- One of two free-swinging blades on a drone rotor that turns anticlockwise seen from above. Four per aircraft, 400,000 a year.
- Datum: the blade's pivot on the motor's flat top; the rotor axis is 5.6 mm away.
- Pivot: a shoulder screw, shoulder 2.5 across and 4.0 long (±0.06), head 4.0 across and 1.4 high. The blade must swing out by rotation alone, also in damp air.
- Lift: the rotor gives 38 g in hover and 70 g at 9,700 rpm, shared by both blades.
- Tips within 68 mm of the rotor axis, because the next rotor is close.
- Folded, another arm passes 6.8 mm above the datum.
- A stopped blade hangs over the body, so droop should be small.
- Customers will hit furniture with it.

PA6 bends in a strike where a stiffer plastic would snap, and at this number it is injection moulded. Its drawback is that it swells in damp air, so the pivot needs real clearance.

The eye is 5.8 mm across with a 2.58 mm bore, 0.08 mm over the shoulder. The screw head sits inside the eye on a floor 3.75 mm above the eye's foot, which leaves 0.25 mm of end play. With ±0.05 on that floor and ±0.06 on the shoulder, 0.14 to 0.36 mm remains before swelling. In damp air PA6 can grow by about 2%, which is 0.08 mm on the 3.75 mm from foot to floor, so at least 0.06 mm remains damp. With 0.15 mm of end play the tightest blades would have 0.04 mm dry, bind by 0.04 mm in damp air and perhaps not swing out. The larger end play adds hardly any droop, because the bore stops a hanging blade's tilt first, at about 1.2 mm at the tip.

The blade reaches 56 mm from its pivot, so the tip runs at about 62 mm from the rotor axis. The chord is widest, 15 mm, at 22 mm out. Pitch falls from about 16° near the root to 8° at the tip, where the air meets it faster. Thickness goes from 1.7 to 0.8 mm.

At 9,700 rpm about 0.8 g of blade pulls with 24 N, only some 3 MPa in the neck.

The model, in build123d:

```python
"""Blade B."""

import math
from functools import cache
from build123d import *

BLADE_EYE_D, BLADE_EYE_H, BLADE_NECK_Z = 5.8, 5.3, 3.7
BLADE = [(0.0, -1.9, 3.7, 1.9, 3.7, 1.7, 0.0), (3.0, -2.5, 3.6, 2.3, 3.8, 1.7, 0.0), (7.0, -4.9, 2.4, 4.7, 4.4, 1.4, 0.2), (12.0, -6.5, 1.4, 6.7, 5.1, 1.2, 0.5),
         (22.0, -7.7, 1.3, 7.3, 5.0, 1.1, 0.7), (35.0, -7.0, 2.2, 7.0, 4.8, 1.0, 0.7), (47.0, -4.6, 3.0, 5.9, 4.6, 0.9, 0.5), (56.0, -1.9, 3.6, 3.3, 4.3, 0.8, 0.2)]
BLADE_EDGE = 0.6
BLADE_SHOULDER = (2.5, 4.0)
BLADE_HEAD = (4.0, 1.4)
BLADE_PLAY, BLADE_END_PLAY = 0.08, 0.25  # of the eye, round the screw's shoulder and between bell and head, where damp nylon swells by 0.08
BLADE_FOOT = BLADE_PLAY / 2
BLADE_FLOOR = BLADE_FOOT + BLADE_SHOULDER[1] - BLADE_END_PLAY  # the head's seat in the eye


def row_at(rows, at):
    """The row at a station, on curves that pass through the given rows and never overshoot them."""
    k = max([0] + [i for i in range(len(rows) - 1) if rows[i][0] <= at])
    step = lambda i: rows[i + 1][0] - rows[i][0]
    rate = lambda i, c: (rows[i + 1][c] - rows[i][c]) / step(i)

    def tangent(i, c):
        if i in (0, len(rows) - 1):
            return rate(min(i, len(rows) - 2), c)
        p, q, u, v = rate(i - 1, c), rate(i, c), 2 * step(i) + step(i - 1), step(i) + 2 * step(i - 1)
        return (u + v) / (u / p + v / q) if p * q > 0 else 0

    h, t = step(k), (at - rows[k][0]) / step(k)
    return [(1 + 2 * t) * (1 - t) ** 2 * rows[k][c] + t * (1 - t) ** 2 * h * tangent(k, c) + t * t * (3 - 2 * t) * rows[k + 1][c]
            + t * t * (t - 1) * h * tangent(k + 1, c) for c in range(len(rows[0]))]


def stations(first, last, count):
    return [first + (last - first) * i / (count - 1) for i in range(count)]


def curves(points, degrees):
    """A closed outline of lines (degree 1) and Bezier curves along a control polygon."""
    edges, i, ring = [], 0, [*points, points[0]]
    for n in degrees:
        edges.append(Edge.make_line(ring[i], ring[i + 1]) if n == 1 else Edge.make_bezier(*ring[i:i + n + 1]))
        i += n
    return Wire(edges)


def rounded(corners, inset=0.0, height=0.0):
    """A closed outline through corners (x, y) or (x, y, radius), moved inward by inset."""
    points = [Vector(c[0], c[1], height) for c in corners]
    hand = math.copysign(1, sum(a.cross(b).Z for a, b in zip(points, points[1:] + points[:1])))
    arcs = []
    for i, (p, corner) in enumerate(zip(points, corners)):
        u, v = (p - points[i - 1]).normalized(), (points[(i + 1) % len(points)] - p).normalized()
        p += Vector(-u.Y - v.Y, u.X + v.X) * (hand * inset / (1 + u.dot(v)))
        if len(corner) < 3 or not corner[2]:
            arcs.append([p])
            continue
        radius, half = max(corner[2] - inset * math.copysign(1, hand * u.cross(v).Z), 0.2), math.acos(u.dot(v)) / 2
        arcs.append([p - u * (radius * math.tan(half)), p + (v - u).normalized() * (radius / math.cos(half) - radius), p + v * (radius * math.tan(half))])
    edges = []
    for arc, following in zip(arcs, arcs[1:] + arcs[:1]):
        if len(arc) > 1:
            edges.append(Edge.make_three_point_arc(*arc))
        edges.append(Edge.make_line(arc[-1], following[0]))
    return Wire(edges)


def turned(profile, at=(0, 0), plane=Plane.XY):
    """A profile of (radius, height) revolved about a plane's normal."""
    return plane * (Pos(*at[:2]) * Solid.revolve(Face(Plane.XZ * rounded(profile)), 360, Axis.Z))


def blade_section(x):
    _, y0, z0, y1, z1, thick, camber = row_at(BLADE, x)
    edge = max(BLADE_EDGE, thick - 0.8)
    point = lambda t, lift: Vector(x, y0 + (y1 - y0) * t, z0 + (z1 - z0) * t + lift)
    bulge = (thick - edge) / 2
    top = [point(0, edge / 2), point(0.3, edge / 2 + (camber + bulge) * 1.1), point(0.8, edge / 2 + (camber + bulge) * 1.55), point(1, edge / 2)]
    low = [point(1, -edge / 2), point(0.8, -edge / 2 + (camber - bulge) * 1.55), point(0.3, -edge / 2 + (camber - bulge) * 1.1), point(0, -edge / 2)]
    return curves(top + low, [3, 1, 3, 1])


@cache
def aerofoil():
    return Solid.make_loft([blade_section(x) for x in stations(0, BLADE[-1][0], 17)])


@cache
def make_blade_b():
    """Turns anticlockwise seen from above. Origin on its pivot, on the bell's top."""
    r, bore, head = BLADE_EYE_D / 2, (BLADE_SHOULDER[0] + BLADE_PLAY) / 2, BLADE_HEAD[0] / 2 + 0.15
    with BuildPart() as blade:
        add(aerofoil())
        add(Rot(0, 0, 180) * turned([(0, BLADE_FOOT), (r - 0.06, BLADE_FOOT), (r, BLADE_NECK_Z), (r - 0.03, BLADE_EYE_H), (0, BLADE_EYE_H)]))
        add(turned([(0, 0), (bore, 0), (bore, BLADE_FLOOR), (head, BLADE_FLOOR), (head + 0.03, BLADE_EYE_H + 1), (0, BLADE_EYE_H + 1)]), mode=Mode.SUBTRACT)
    return blade.part


result = make_blade_b()
```
